Seal the cover of an electrics box against hydrogen peroxide vapour.

The cover is formed plastic with a flat flange, 304 × 283 mm outside. Its underside is flat only beyond a central opening of 262 × 269 mm with R15 corners; inside that it curves up into the box. It screws to a flat aluminium panel.

Six standoffs, 7.1 mm in diameter, hold the flange 5.7 mm from the panel. Measured from the centre, they stand at x ±143, at heights of 0 and ±96 mm. The screws tighten on them, so they set the gap. Four more screws hold the panel itself. Their heads, 8.5 mm across and 5 mm high, lie under the flange at x ±143, at heights of −109.5 and +120.5 mm.

The formed flange isn't perfectly flat, and the cover comes off for repairs and goes back on. The box runs slightly warm. We build 150 machines a year with one box each.

With the gap fixed at 5.7 mm, thickness alone sets the squeeze. An 8 mm silicone sponge is pressed by 28%, enough to follow an uneven flange without bowing it between six screws. Silicone withstands the vapour and springs back when the cover is refitted. The sponge must be closed-cell, because open cells would let the vapour through.

The ring starts where the flange becomes flat, at 262 × 269 mm with R15 corners. Above and below, only 7 mm of flat flange remains, so the ring is 6 mm wide and its outside measures 274 × 281 mm. At the sides that leaves about 2.4 mm to the standoffs and 1.7 mm to the heads of the panel's screws, and the sponge can spread without climbing onto them.

It is cut in one piece, with no joint to leak, by a steel-rule die. Such a die is cheap enough for 150 a year. The ring is glued to the cover, so it can't be left off or put back crooked.

The part in FreeCAD (millimetres):

```python
"""Box gasket. Silicone sponge under the electrics cover's flange; the standoffs let it be squeezed by 28%."""

import FreeCAD as App
import Part
from FreeCAD import Vector

BOX_SIZE = (252, 259)
BOX_R = 10
BOX_GASKET_W, BOX_GASKET_T = 6, 8
BOX_GASKET_EDGES = [(BOX_SIZE[0] + 2 * out, BOX_SIZE[1] + 2 * out, BOX_R + out) for out in (5, 5 + BOX_GASKET_W)]


def rounded_block(width, depth, radius):
    """A block of the gasket's thickness, centred on the origin in x and y, with rounded upright edges."""
    block = Part.makeBox(width, depth, BOX_GASKET_T, Vector(-width / 2, -depth / 2, 0))
    upright = [e for e in block.Edges if abs(e.CenterOfMass.z - BOX_GASKET_T / 2) < 1e-6]
    return block.makeFillet(radius, upright)


gasket = rounded_block(*BOX_GASKET_EDGES[1]).cut(rounded_block(*BOX_GASKET_EDGES[0]))

result = gasket
Part.show(result)
```
